The last gear wheel of a micro aircraft servo passes 0.52 N m to the output shaft at stall, and 0.16 N m for long periods. Every tenth of a gram counts.

Measure z downward from the shaft's flange, which the wheel seats against; mm.

- Shaft: a steel hexagon, 4.0 across flats, sharp-cornered, from z 0 to 3.6. The wheel goes on from below and must not work loose.
- Driving pinion: hardened steel, 9 teeth, module 0.3, 25 degrees, shift +0.55, tips 3.52, roots 2.25, teeth thinned by 0.02 for backlash, z -0.15 to 3.9. Centres 6.15, reduction 32:9.
- Housing bore: 10.1 across.
- Next gear below: z 3.67.

It swings 95 degrees each way, greased. We hob from module 0.3 up. Quantity: 100,000 a year.

Low mass points to aluminium, and the tooth load to its strongest common grade, 7075-T6. In steel the wheel would weigh almost 1 g more. It is turned from bar, broached, hobbed on its hexagon and hard anodised against the steel pinion.

There are 32 teeth, 9.9 mm over the tips, which leaves 0.1 mm to the housing. The width is 3.6 mm, all that the shaft's hexagon offers. The mesh carries 0.52 / 0.0048 = 108 N. I estimate about 370 MPa at the root, and 450 to 500 with the press fit, against a yield of 503.

The flanks are the weak spot. I estimate about 1,190 MPa there at stall, more than the metal under the coat bears, so they will bed in. Rare stalls make that acceptable.

The hexagonal hole is 3.98 mm across flats, 0.02 mm tight. Its corners are rounded to 0.2 mm, and the shaft's sharp ones cut into them. It runs straight through, so a broach can pass.

The model, in CadQuery:

```python
"""Output wheel; here z = 0 is its underside and z runs up, to the shaft's flange at 3.6, against the brief's z."""

from math import acos, cos, degrees, pi, radians, sin, tan
import cadquery as cq

COARSE = 0.3
COARSE_ANGLE = 25
COARSE_SHIFT = 0.55
WHEEL_TEETH = 32
WHEEL_D = 9.9
ROOT_ROUNDING = 0.3  # of the module
OUTPUT_W = 3.6
PRESS = 0.02
OUTPUT_HUB_AF = 4.0
HUB_HOLE_R = 0.2


def polar(r, angle):
    return r * cos(radians(angle)), r * sin(radians(angle))


def gear(module, angle, teeth, shift, tip_d, root_d, backlash=0.0):
    """An involute spur gear with round roots, one tooth on +X; each flank is two arcs."""
    alpha, pitch, tip_r, root_r = radians(angle), 360 / teeth, tip_d / 2, root_d / 2
    base_r = module * teeth / 2 * cos(alpha)
    foot_r = max(base_r, root_r + ROOT_ROUNDING * module)
    flank = [foot_r + (tip_r - foot_r) * share for share in (0, 0.1, 0.3, 0.6, 1)]

    def edge(r, tooth, side):
        pressure = acos(min(base_r / r, 1))
        half = (pi / 2 + 2 * shift * tan(alpha) - backlash / module) / teeth + (tan(alpha) - alpha) - (tan(pressure) - pressure)
        return polar(r, tooth * pitch + side * degrees(half))

    outline = []
    for k in range(teeth):
        outline += [*(edge(r, k, -1) for r in flank), polar(tip_r, k * pitch), *(edge(r, k, 1) for r in reversed(flank)), polar(root_r, (k + 0.5) * pitch)]
    outline.append(outline[0])
    sketch = cq.Workplane("XY").moveTo(*outline[0])
    for k in range(0, len(outline) - 1, 2):
        sketch = sketch.threePointArc(outline[k + 1], outline[k + 2])
    return sketch.close()


def wheel_root_d(module, teeth, shift):
    return module * (teeth - 2.5 + 2 * shift)


def wheel_teeth():
    return gear(COARSE, COARSE_ANGLE, WHEEL_TEETH, -COARSE_SHIFT, WHEEL_D, wheel_root_d(COARSE, WHEEL_TEETH, -COARSE_SHIFT))


def hexagon(af):
    corner_r = af / 2 / cos(pi / 6)
    return cq.Workplane("XY").polyline([polar(corner_r, 60 * k) for k in range(6)]).close()


def hub_hole(af, depth):
    """The hole in a wheel for its hexagon."""
    return hexagon(af - PRESS).extrude(depth).edges("|Z").fillet(HUB_HOLE_R)


width = OUTPUT_W
hub_af = OUTPUT_HUB_AF

result = wheel_teeth().extrude(width).cut(hub_hole(hub_af, width))
```
